Two electronics modules need a floor in a robot's base. Measure y from the screw line of the side rail that carries one end, positive toward the robot's middle, and x from the deck's own centreline.

- The rail has 3.7 mm holes at x = ±32, y = 0. Its outer face is at y = −16.
- A cross strap supports the other end from below at y = 168. The motor module's screws pass through deck and strap at x = ±40.
- The power module has screws at x = 8, y = 8 and 104.
- A cross rail's face stands at x = 56 and another deck's edge at x = −56. A power plug 8.4 mm thick must pass down beside the cross rail.

The modules weigh under 0.4 kg, but someone pressing in a plug can push with 50 N. Pupils use 8 mm and 3.7 mm holes on 16 mm circles. 20 a year, dry rooms.

The plug sets the width. A 92 mm plate in the 112 mm space leaves 10 mm at each side, and the plug needs 8.4 mm. The length of 192 mm runs from 8 mm beyond the rail's screw line to 16 mm beyond the strap's.

Eighteen 8 mm holes, three by six at 32 mm spacing, each carry a ring of eight 3.7 mm holes. All the rail, strap and module screws fall on these rings, so no special holes are needed.

The hand push decides the thickness. 50 N in the middle of a 168 mm span gives 2,100 N·mm. Across three rings 92 − 46.2 = 45.8 mm of metal remains, with a modulus of 30.5 mm³ at 2 mm thick. That is 69 MPa, which 5052-H32 bears easily.

It is a plain laser-cut blank with 3 mm corners, tumbled and then anodised.

CAD program (CadQuery, mm):

```python
"""Wide deck. The origin is the middle of its underside, at the brief's y = 88; here +y points toward the side rail."""

from math import cos, radians, sin
import cadquery as cq

CHANNEL = 32
HALF = CHANNEL / 2
WALL = 2
CORNER_R = 3
BIG_HOLE = 8
SMALL_HOLE = 3.7
RING_R = 8
WIDE_DECK = (92, 192)
WIDE_DECK_RINGS = (3, 6)


def ring(x=0, y=0, count=8, radius=RING_R):
    """Centres of the holes round a large one."""
    turns = [radians(360 * k / count) for k in range(count)]
    return [(x + radius * cos(t), y + radius * sin(t)) for t in turns]


def row(length, pitch, margin):
    """Evenly spaced places along a length that is centred on zero."""
    return [margin - length / 2 + k * pitch for k in range(int((length - 2 * margin) / pitch) + 1)]


def deck_rings(counts):
    return [(x, y) for x in row(counts[0] * CHANNEL, CHANNEL, HALF) for y in row(counts[1] * CHANNEL, CHANNEL, HALF)]


rings = deck_rings(WIDE_DECK_RINGS)

result = (
    cq.Workplane("XY")
    .rect(*WIDE_DECK)
    .extrude(WALL)
    .edges("|Z")
    .fillet(CORNER_R)
    .faces(">Z")
    .workplane(origin=(0, 0, 0))
    .pushPoints(rings)
    .hole(BIG_HOLE)
    .pushPoints([p for c in rings for p in ring(*c)])
    .hole(SMALL_HOLE)
)
```
